We need the outer wall of a bottle jack's oil tank, 3,000 a year. The jack's cylinder, 44 mm across, stands in its middle and ends 134 mm above the tank's floor.

Heights are from that floor.
- Below, the shell stands in a round recess, 60.6 mm wide and 4 deep, on a rubber ring 55 × 60 that is squeezed to 1.6 mm.
- Above, a nut clamps it down. The nut's 42 mm neck passes through the shell's top, and its flange sits at 141.6 on a rubber ring 42 × 48, also squeezed to 1.6.

With the ram home the tank must take more than the 107 ml that the ram draws, with some air left above. It is filled from the side, through a hole for an 8 mm rubber bung. The tank has no vent: inside, the pressure falls to about half an atmosphere. The jack stands in damp workshops.

The recess limits the outside to 60.6 mm, so a stock tube of 60 × 1.5 in S235 fits with little play. Round the 44 mm cylinder it leaves a ring of 1,031 mm².

The 8 mm filling hole is centred 120 mm above the floor. Oil stands to its lower edge at 116 mm, which gives 120 ml, 12% more than the ram draws. The space above keeps the air.

The top is rolled inwards to a shoulder with a 6 mm outer radius and a 42.5 mm mouth. It leaves a flat ring out to 48 mm for the upper gasket. A separate lid would add one more joint to seal.

The tube is sawn, its lower end faced for the gasket, and the hole drilled. Half an atmosphere from outside is no load for this wall. The shell is painted with the finished jack.

CAD program (FreeCAD, mm):

```python
"""Shell. Heights count from the underside of the jack's base, 31 mm below the tank's floor."""

import FreeCAD as App
import Part
from FreeCAD import Vector

TANK_FLOOR = 31
SHELL_D, SHELL_T, SHELL_R, SHELL_TOP = 60, 1.5, 6, 171
GASKET_SET = 1.6
SHELL_Z = TANK_FLOOR + GASKET_SET
SHELL_MOUTH = 42.5
FILL_D, FILL_Z = 8, 151                             # with the ram home, 120 ml of ISO VG 22 oil stand to this hole, under 60 of air, 38 of them inside the cylinder, above the piston


def round_topped(radius, top, fillet):
    body = Part.makeCylinder(radius, top - SHELL_Z, Vector(0, 0, SHELL_Z))
    rim = [e for e in body.Edges if e.BoundBox.ZMin > top - 1]
    return body.makeFillet(fillet, rim)


outer = round_topped(SHELL_D / 2, SHELL_TOP, SHELL_R)
inner = round_topped(SHELL_D / 2 - SHELL_T, SHELL_TOP - SHELL_T, SHELL_R - SHELL_T)
mouth = Part.makeCylinder(SHELL_MOUTH / 2, 2 * SHELL_R, Vector(0, 0, SHELL_TOP - SHELL_R))
shell = outer.cut(inner).cut(mouth)
fill = Part.makeCylinder(FILL_D / 2, SHELL_D, Vector(0, 0, FILL_Z), Vector(0, 1, 0))

result = shell.cut(fill)
Part.show(result)
```
